Design the wall that flanks the pipe cut-out in a bathroom drawer. There are two per drawer, 6,000 a year, and one design should serve left and right.

- Distances are from the room's wall with the drawer shut. The cut-out is 145 mm wide and runs from 325 to the drawer's rear end at 62; it must stay clear for pipes.
- A cross wall, 16 mm thick, closes its front from 325 to 341. Its dowels enter this part's pipe-side face at 333.
- The drawer's back, also 16 mm thick, meets the opposite face. Its dowels enter at 70.
- All dowels are 8 mm, reach 11 mm deep, and lie 14 and 38 mm above the drawer's floor.
- The other walls are 52 mm high.
- Contents may push with 100 N. The air is damp.

The wall has to cover the end of the cross wall as well as the length of the cut-out: 263 + 16 = 279 mm. It is 52 mm high like its neighbours, in 16 mm moisture-resistant MDF, sawn, bored and varnished.

Two dowels enter one face near the front end, and two enter the other face near the rear end. Each hole is 8 mm from its end, in line with the middle of the board it meets, and 12 mm deep, so 4 mm of board remains.

The dowels at 14 and 38 mm lie evenly about half of the 52 mm height. Turned upside down, the left wall therefore becomes the right one, and a single part covers both hands.

The part in CadQuery (millimetres):

```python
"""Notch side, drawn as the left wall lying with its pipe-side face up at z = 0.

x = 0 is the middle of its length, 201.5 mm from the room's wall; the front end is at -x, and y counts up from the drawer's floor.
"""

import cadquery as cq

DEPTH = 450
BOARD = 16
BUMPER_T = 2
FRONT_Y = -DEPTH - BUMPER_T
BOX_L = 390
UPPER_WALL = 52
BOX_REAR = FRONT_Y + BOX_L
NOTCH_Y = -325
NOTCH_L = BOX_REAR - NOTCH_Y + BOARD
DOWEL_D, DOWEL_IN, DOWEL_EDGE = 8, 11, 14
FACE_HOLE = (DOWEL_D, DOWEL_IN + 1)


def pair(width):
    """The two dowels across a strip."""
    return DOWEL_EDGE, width - DOWEL_EDGE


wall = UPPER_WALL
diameter, depth = FACE_HOLE

# A board with its worked face at z = 0; edges that are only sanded are drawn square
board = (
    cq.Workplane("XY", origin=(0, 0, -BOARD))
    .box(NOTCH_L, wall, BOARD, centered=(True, False, False))
)

# Flat-bottomed holes: one pair in the worked face, one in the back
face_holes = (
    cq.Workplane("XY")
    .pushPoints([((BOARD - NOTCH_L) / 2, y) for y in pair(wall)])
    .circle(diameter / 2)
    .extrude(-depth)
)
back_holes = (
    cq.Workplane("XY", origin=(0, 0, -BOARD))
    .pushPoints([((NOTCH_L - BOARD) / 2, y) for y in pair(wall)])
    .circle(diameter / 2)
    .extrude(depth)
)

result = board.cut(face_holes).cut(back_holes)
```
